A milling spindle runs at 12,000 rpm on two angular contact bearings, 65 × 100 × 18 mm, mounted back to back. We need the spacer for their inner rings. The same piece is used twice in each spindle, so 800 a year.

Measured rearward from the front bearing's front face, one spacer fills the space from 18 to 38 mm, between the bearings. The other goes from 56 to 76 mm, between the second bearing and an M65 lock nut.

The journal is 65.003 mm, and both spacers pass over the nut's thread when fitted. The inner rings' faces reach from 67.2 to 76.4 mm diameter; the cages begin at 80 mm. The spacer between the outer rings is 20.00 mm long.

The pair comes with about 200 N of preload. The journal's grip widens the inner rings and would raise it; the spacer should cancel that. Run-out in the tool socket may be 0.005 mm at most.

Flat, parallel faces matter most here: a wedge-shaped spacer would tilt the bearing rings and bend the shaft when the nut is tightened. The spacer is turned from 42CrMo4, hardened so that the nut does not dent it, and ground on its faces.

It is 20.02 mm long, 0.02 mm more than the outer spacer. In a back-to-back pair, inner rings held further apart lose preload, which offsets what the journal's grip adds. The 0.02 mm is an estimate, to be checked on the first spindles. Behind the second bearing the extra length does no harm, since the nut takes it up. One piece therefore serves both places.

The bore is 65.05 mm, so the spacer slides over thread and journal without a press. Outside it is 76 mm, which backs most of the inner ring's face and stays 2 mm a side clear of the cage. The edges have 0.5 mm chamfers.

CAD program (CadQuery, mm):

```python
"""Front inner spacer."""

import cadquery as cq

RUN = 0.05
EDGE = 0.5
FRONT_BORE = 65
FRONT_SPACER_L = 20
FRONT_ABUTMENT = 76
SWELL = 0.02  # the inner spacers are so much longer than the outer, so that the journals' grip adds no preload


def sleeve(od, bore, length, edge=0.3):
    return (
        cq.Workplane("XY")
        .circle(od / 2)
        .circle(bore / 2)
        .extrude(length)
        .faces("<Z or >Z")
        .edges()
        .chamfer(edge)
    )


result = sleeve(FRONT_ABUTMENT, FRONT_BORE + RUN, FRONT_SPACER_L + SWELL, EDGE)
```
